A foot pedal releases the stretched cord that launches a drone. Until the operator is ready, a removable pin must stop the pedal from sinking. It is pushed in and drawn out sideways by hand, perhaps with gloves on.

Measured along the pin from the far face of the pedal's base:
- The base is 52 mm wide, with a 3 mm guide hole whose axis is 1.25 mm above a flat steel strap.
- The release hook, 4 mm thick, stands at 26 mm with a 3.5 mm hole. It passes through a 5 mm slot in the strap.
- The pedal's near side ends at 56 mm; its lower edge is 3 mm above the strap.
- The strap's edge is at 66 mm.

A 150 N tread at the pedal's toe, 100 mm from its pivot, reaches the pin at 30 mm: 500 N. Mud and rain are normal. 100 a year.

The guide and the strap leave room for a 2.5 mm wire that lies on the strap. Under the hook the strap supports it on both sides of the 5 mm slot. There the hook's 500 N shears two sections of 4.9 mm², at 51 MPa, and bends the wire to about 245 MPa. Stainless spring steel takes that without a set and does not rust.

The shank is straight for 70 mm, so it fills the whole base and brings the grip out past the strap's edge. The grip is bent from the same wire: a half turn of 6 mm radius, 6 mm straight, then a quarter turn back toward the shank. It leaves an eye 9.5 mm wide for a lanyard; a gloved hand grips it from outside, where it is 14.5 mm wide. Its inner end stops at 56.75 mm, just clear of the pedal. After the quarter turn the wire runs on straight toward the shank for 4.25 mm, which leaves a gap of 0.5 mm. If it ended with the turn, it would stop 4.75 mm short of the shank, and a thinner lanyard could slip off there. A 0.5 mm chamfer on the point helps it find the holes.

The part in CadQuery (millimetres):

```python
"""Safety pin."""

import cadquery as cq

SAFETY_D, SAFETY_LENGTH, SAFETY_POINT, SAFETY_EYE_R, SAFETY_EYE_SIDE = 2.5, 70, 0.5, 6, 6  # the pin that locks the pedal lies on the strap, through base and hook
SAFETY_EYE_GAP = 0.5  # too narrow for a lanyard to slip off

path = (
    cq.Workplane("XY")
    .vLine(SAFETY_LENGTH)
    .tangentArcPoint((-2 * SAFETY_EYE_R, 0))
    .vLine(-SAFETY_EYE_SIDE)
    .tangentArcPoint((SAFETY_EYE_R, -SAFETY_EYE_R))
    .hLine(SAFETY_EYE_R - SAFETY_D / 2 - SAFETY_EYE_GAP)  # closes the eye
    .wire()
)

pin = (
    cq.Workplane("XZ")
    .circle(SAFETY_D / 2)
    .sweep(path)
    .edges("<Y")
    .chamfer(SAFETY_POINT)
)

result = pin
```
